- Job: backs up the hinge end of a drone's carbon arm tube, so that a hinge saddle can be screwed to it.
- Datum: the tube's axis abreast of the hinge bolt, which stands upright 24 mm from it on the saddle's side; z outward along the arm.
- Tube: 35 mm outside, 32 mm bore, its cut end at z = -4.
- Saddle: a half-round seat on the tube's side from z = 0 to 58, held by M4 screws pointing to the axis at z = 16 and 44.
- Corner: the trough that the arm swings into has a 17.6 mm radius and is closed at z = -16. From there to z = 17 its floor lies 3 mm deeper, 20.6 mm from the axis, for the tail's swing.
- Lines: three leads and an 8 mm hose pass through and slide as the arm folds. They reach 9 mm from the axis.
- Load: 191 N upward at z = 582, so 111 N m at the datum.
- Wet with pesticide mist. 12,000 a year.

Screws can't hold in a 1.5 mm carbon wall, so the plug gives them metal to bite and keeps the tube round under their pull. It is turned from 6061-T6 tube, which wastes less than solid bar, and then anodised, because bare aluminium corrodes where it touches wet carbon.

The body is 31.9 mm across, a close fit for adhesive, and is bonded from the tube's end to z = 62, past the end of the saddle. The 22 mm bore leaves 2 mm round the lines, with chamfered ends where they slide. The wall is then 5 mm, about seven turns of M4 thread.

Even if the plug carried the whole 111 N m alone, its section modulus of 2,470 mm³ would hold it to 45 MPa. The tapped holes lie at the side, where vertical bending stresses them least.

An 8 mm collar of the tube's diameter stops the plug at the right depth and covers the cut carbon edge. It ends at z = -12, clear of the trough's back. As the arm folds, the collar's corner swings out to 19.1 mm from the axis, 1.5 mm short of the deepened floor.

CAD program (CadQuery, mm):

```python
"""Root plug. Bonded into the tube, along z; the saddle's screws go into it."""

import cadquery as cq

SADDLE_SCREWS = (16, 44)
TUBE_D = 35
TUBE_BORE = 32
TUBE_START = -4
COLLAR_L, ROOT_END, ROOT_BORE = 8, 62, 22

ROOT_PROFILE = (
    (ROOT_BORE / 2 + 1, TUBE_START - COLLAR_L),
    (TUBE_D / 2 - 0.5, TUBE_START - COLLAR_L),
    (TUBE_D / 2, TUBE_START - COLLAR_L + 0.5),
    (TUBE_D / 2, TUBE_START),
    (TUBE_BORE / 2 - 0.05, TUBE_START),
    (TUBE_BORE / 2 - 0.05, ROOT_END - 1),
    (TUBE_BORE / 2 - 1.05, ROOT_END),
    (ROOT_BORE / 2 + 1, ROOT_END),
    (ROOT_BORE / 2, ROOT_END - 1),
    (ROOT_BORE / 2, TUBE_START - COLLAR_L + 1),
)

plug = cq.Workplane("XZ").polyline(ROOT_PROFILE).close().revolve(360, (0, 0), (0, 1))

screw_holes = (
    cq.Workplane("XZ")
    .pushPoints([(0, z) for z in SADDLE_SCREWS])
    .circle(4 / 2)
    .extrude(-TUBE_D)
)

result = plug.cut(screw_holes)
```
